A reducer's two main ball bearings need a fixed preload of 4 to 5 kN, and this part sets it. It sits on a 140.03 mm round seat, between a flat rim of 152 diameter and the end face of a bearing's inner ring. That ring has a 140 bore with a 1 mm chamfer and measures 153 outside.

With the bearings pressed home and no preload, the room left is 2.00 mm, and it varies a little from unit to unit. Squeezing the bearings by 0.03 mm gives the preload we want. The part is clamped, turns with the seat at 15 rpm and lies in grease. One goes into each of 6,000 units a year.

A plain ring, 152 outside and 140.3 inside, covers the rim and slides over the seat with 0.13 mm to spare all round. Its thickness is 2.03: the room of 2.00 plus the squeeze. Each ring is ground to the gauged unit, so both faces are kept plain and easy to grind.

Stamped from sheet, a ring this narrow would throw away the middle, 85% of the disc's area. Parting it from C45 tube avoids that. It is hardened before grinding so that the faces don't bed in and lose preload. Pressure is low: 5 kN on roughly 2,300 mm² is 2.2 MPa.

The model, in FreeCAD:

```python
"""Main spacer."""

import FreeCAD as App
import Part
from FreeCAD import Vector

SPACER_D, SPACER_BORE, SPACER_T = 152, 140.3, 2
MAIN_SQUEEZE = 0.03
d = SPACER_D
bore = SPACER_BORE
thick = SPACER_T + MAIN_SQUEEZE

ring = Part.makeCylinder(d / 2, thick).cut(Part.makeCylinder(bore / 2, thick))

result = ring
Part.show(result)
```
